Twelve teeth at 30° form the 8.8 mm long core of a small motor's stator, and this is one layer of one tooth, locked to the layers above and below and to the teeth beside it, in a quantity of 2,880,000 a year. Measured from the motor's axis, it fits a 38 H7 housing bore and surrounds a 25 mm rotor that may run 0.1 mm off centre; a coil seven and a half 0.39 mm wires wide and 1.75 mm deep sits on each side of the tooth over 0.13 mm of insulation, and an end cap's 0.74 mm pin enters at radius 17.5 mm on the tooth's centre line. The tooth carries about 34 µWb, alternating at 350 Hz, cogging must be low, and nothing may stand above the rim.

At 350 Hz the steel must be thin, so I take 0.35 mm M270-35A, stamped in a progressive die that also stacks it.

- **Tooth:** 3 mm wide, for 34/(3 × 8.8) = 1.3 T. The yoke keeps 1.44 mm at the seam, where half the flux crosses at about 1.35 T.
- **Slot:** 3.25 mm from tip to yoke takes the 2.93 mm of wire and two thicknesses of insulation.
- **Bore:** 25.6 mm leaves a 0.3 mm gap to the rotor. The tips leave only 0.3 mm between teeth, which keeps cogging low. Wire cannot pass there, so the tooth is wound before the ring is closed.
- **Joints:** a 0.35 mm radius tongue enters a 0.36 mm groove next door. Three 0.50 mm pegs press into 0.48 mm pits in the next sheet.
- **Rim:** a notch 0.3 mm deep and seam grooves 0.15 mm deep keep the welds below the housing fit.
- **Pin:** a 0.8 mm hole lies behind the tooth, where the flux divides.

The part in FreeCAD (millimetres):

```python
"""Lamination. Each peg presses into the pit of the next sheet."""

from math import asin, cos, degrees, radians, sin, tan

import FreeCAD as App
import Part
from FreeCAD import Vector

TEETH = 12
TOOTH_PITCH = 360 / TEETH
STATOR_D, SEAT_PLAY = 38, 0.04  # bonded into the joint's housing, bore 38 H7
RIM_R = (STATOR_D - SEAT_PLAY) / 2
STATOR_BORE = 25.6
SHEET = 0.35
TOOTH_W = 3
YOKE_X = 16.8  # the yoke's flat inner face
TIP_ROOT_X, TIP_EDGE = 13.55, 0.45  # the tip tapers from where the tooth widens to this thickness at the slot opening
SLOT_OPENING = 0.3
NOTCH_R, NOTCH_DEPTH = 2.5, 0.3  # takes the weld that ties a stack's sheets
SEAM_GROOVE_R, SEAM_GROOVE_DEPTH = 0.7, 0.15  # keeps the weld between two teeth under the rim
TONGUE_CIRCLE_R, TONGUE_R, TONGUE_PLAY = 18.1, 0.35, 0.01
SHEET_CORNER_R = 0.18
PEG_D, PEG_H, PEG_GRIP = 0.5, 0.2, 0.02  # half-sheared stacking pegs
PEG_CIRCLE_R, PEG_ANGLE = 18.1, 8  # the yoke's two, just showing past the end cap's edge
TOOTH_PEG_X = 14.8
DOWEL_X, DOWEL_HOLE_D = 17.5, 0.8  # behind the tooth, where the flux divides


def polar(r, angle):
    return Vector(r * cos(radians(angle)), r * sin(radians(angle)), 0)


TIP_ANGLE = TOOTH_PITCH / 2 - degrees(asin(SLOT_OPENING / STATOR_BORE))
TIP_FRONT, TIP_BACK = polar(STATOR_BORE / 2, TIP_ANGLE), polar(STATOR_BORE / 2 + TIP_EDGE, TIP_ANGLE)
PEGS = [polar(PEG_CIRCLE_R, PEG_ANGLE), polar(PEG_CIRCLE_R, -PEG_ANGLE), Vector(TOOTH_PEG_X, 0, 0)]


def tooth_sheet():
    """A twelfth of the core: yoke with tongue, groove, rim notch and half a seam groove at each end, tooth and tip."""
    half = TOOTH_PITCH / 2
    seam_foot = Vector(YOKE_X, YOKE_X * tan(radians(half)), 0)
    flank = [
        TIP_FRONT,
        TIP_BACK,
        Vector(TIP_ROOT_X, TOOTH_W / 2, 0),
        Vector(YOKE_X, TOOTH_W / 2, 0),
        seam_foot,
        polar(RIM_R, half),
    ]
    mirrored = [Vector(p.x, -p.y, 0) for p in reversed(flank)]
    rim = Part.Arc(flank[-1], Vector(RIM_R, 0, 0), mirrored[0]).toShape()
    bore = Part.Arc(mirrored[-1], Vector(STATOR_BORE / 2, 0, 0), flank[0]).toShape()
    outline = Part.Wire([Part.makePolygon(flank), rim, Part.makePolygon(mirrored), bore])
    tooth = Part.Face(outline).extrude(Vector(0, 0, SHEET))

    corners = [
        e for e in tooth.Edges
        if e.BoundBox.ZLength > SHEET / 2 and abs(e.CenterOfMass.y) < seam_foot.y - SHEET
    ]
    tooth = tooth.makeFillet(SHEET_CORNER_R, corners)

    tooth = tooth.cut(Part.makeCylinder(NOTCH_R, SHEET, Vector(RIM_R - NOTCH_DEPTH + NOTCH_R, 0, 0)))
    for side in (1, -1):
        seam = polar(RIM_R - SEAM_GROOVE_DEPTH + SEAM_GROOVE_R, side * half)
        tooth = tooth.cut(Part.makeCylinder(SEAM_GROOVE_R, SHEET, seam))
    tooth = tooth.fuse(Part.makeCylinder(TONGUE_R, SHEET, polar(TONGUE_CIRCLE_R, half))).removeSplitter()
    return tooth.cut(Part.makeCylinder(TONGUE_R + TONGUE_PLAY, SHEET, polar(TONGUE_CIRCLE_R, -half)))


sheet = tooth_sheet()
for peg in PEGS:
    sheet = sheet.fuse(Part.makeCylinder(PEG_D / 2, PEG_H, peg + Vector(0, 0, SHEET)))
    sheet = sheet.cut(Part.makeCylinder((PEG_D - PEG_GRIP) / 2, PEG_H, peg))
sheet = sheet.cut(Part.makeCylinder(DOWEL_HOLE_D / 2, SHEET, Vector(DOWEL_X, 0, 0)))

result = sheet.removeSplitter()
Part.show(result)
```
